A robot's wrist swings between two forearm beams. You design its left pivot, which also houses the bearings of a drive shaft on the same axis. Distances run outward from the wrist's middle plane.

- Wrist ear: aluminium, face at 63 mm, with a 22 mm recess on the axis and four M4 threads, 8 deep, at (±17, ±9).
- Beam: a 50 x 65 x 7 ball bearing from 66 to 73 mm; its inner ring, 54.8 mm across, belongs on the pivot.
- Shaft: 8 mm, in two 8 x 16 x 5 ball bearings. A gear's back stands at 63 mm, with a shim of about 0.5 mm between it and the first bearing.
- Belt pulley on the shaft from 81 mm.

The pivot carries 180 N across the axis; the belt pulls with some 60 N, and the shaft turns at up to 660 rpm. Greased and sealed. 1,500 a year.

One turned piece holds both sets of bearings, so the shaft stays true to the pivot. A 2 mm pilot enters the ear's recess, and a 54 mm flange fills the 3 mm from ear to bearing, touching only its inner ring. The 50.01 mm journal behind it holds that ring by a light press.

Inside, the two small bearings sit at the ends, against a 14 mm shoulder bore: from 63.5 to 68.5 and from 75 to 80 mm. That is the widest spread the length allows, and the end at 80 clears the pulley by 1 mm.

The M4 heads are sunk 8 mm, which leaves 9 mm under them, so a 16 mm screw grips 7 mm of thread. Only 3.5 mm of wall is left between each screw hole and the pressed ring, and 2 mm outside the counterbores. For that I take heat-treated 42CrMo4 rather than aluminium. It is blackened against rust.

The part in CadQuery (millimetres):

```python
"""Trunnion."""

import cadquery as cq

CLEAR = {3: 3.4, 4: 4.5, 5: 5.5, 6: 6.6, 8: 9, 10: 11, 12: 13.5, 14: 15.5, 16: 18}
LEAD_IN = 0.5
PLAY = 0.06  # off the diameter of the pilot
SNUG_SMALL = 0.008
CLOSE = 0.01  # on the diameter of the journal, for the light press

TRUNNION_SCREWS = [(-17, -9), (-17, 9), (17, -9), (17, 9)]
EAR_OUT = 63
SHIM_T = 0.5

pilot_r = (22 - PLAY) / 2
flange_r = 54 / 2
journal_r = (50 + CLOSE) / 2
seat_r = (16 - SNUG_SMALL) / 2
bore_r = 14 / 2

profile = [
    (pilot_r, 61), (pilot_r, EAR_OUT),
    (flange_r, EAR_OUT), (flange_r, 66),
    (journal_r, 66), (journal_r, 80),
    (seat_r, 80), (seat_r, 75),
    (bore_r, 75), (bore_r, 68 + SHIM_T),
    (seat_r, 68 + SHIM_T), (seat_r, 61),
]

result = (
    cq.Workplane("XZ")
    .polyline(profile).close()
    .revolve(360, (0, 0), (0, 1))
    # lead-ins at both ends and on the flange's rim
    .faces("<Z or >Z").edges().chamfer(LEAD_IN)
    .edges(cq.selectors.RadiusNthSelector(-1)).chamfer(LEAD_IN)
    # counterbored screw holes
    .faces(">Z").workplane(origin=(0, 0, 80))
    .pushPoints(TRUNNION_SCREWS)
    .cboreHole(CLEAR[4], 7.5, 8)
)
```
